Two doors close the lower bay of a welded machine cabinet. Between them stands an upright that their free edges close against.

Requirements:
- Fits between a bottom rail and a middle rail, both 40 mm square, with 420 mm between their facing sides.
- Leaves two equal door openings of 440 mm in a bay 920 mm wide.
- Carries one magnetic catch on each side. Each catch has two M4 screws, 34 mm apart vertically, centred at half height and 30 mm behind the front face.
- Each magnet pulls with 40 N. The middle rail presses down with about 300 N.
- The catches must be replaceable from the front after painting.
- 120 a year.

Two 440 mm openings in 920 mm leave exactly 40 mm, so the upright is the same 40 x 40 x 2 mm S235 tube as its neighbours, sawn square to 420 mm. The load hardly matters: 300 N on the 270 mm² left at the screw holes is about 1 MPa.

The catches decide the details. A 2 mm wall holds fewer than three turns of M4 thread, and a loose nut inside a closed tube can't be reached. So each side wall has two 6 mm holes for M4 rivet nuts, which are pulled up from outside after coating. They sit at 193 and 227 mm from the lower end, 10 mm behind the tube's centre line.

The holes go through one wall at a time and are drilled in a jig. Left and right sides match, so both doors use the same catch.

CAD program (CadQuery, mm):

```python
"""Lower mullion. Z runs up the tube's centre line from its lower end; the front face is at y = -20."""

import cadquery as cq

RIVET_HOLE = 6
BASE_Z, MID_Z = 100, 580
TUBE, TUBE_WALL, INNER_R = 40, 2, 1
HALF = TUBE / 2
FLOOR_Z = BASE_Z + TUBE
LOWER_H = MID_Z - HALF - FLOOR_Z
CATCH_SCREWS = [(10, -17), (10, 17)]

bore = (
    cq.Workplane("XY")
    .rect(TUBE - 2 * TUBE_WALL, TUBE - 2 * TUBE_WALL)
    .extrude(LOWER_H)
    .edges("|Z")
    .fillet(INNER_R)
)
tube = (
    cq.Workplane("XY")
    .rect(TUBE, TUBE)
    .extrude(LOWER_H)
    .edges("|Z")
    .fillet(TUBE_WALL + INNER_R)
    .cut(bore)
)

holes = (
    cq.Workplane("YZ")
    .pushPoints([(y, LOWER_H / 2 + z) for y, z in CATCH_SCREWS])
    .circle(RIVET_HOLE / 2)
    .extrude(TUBE, both=True)
)

result = tube.cut(holes)
```
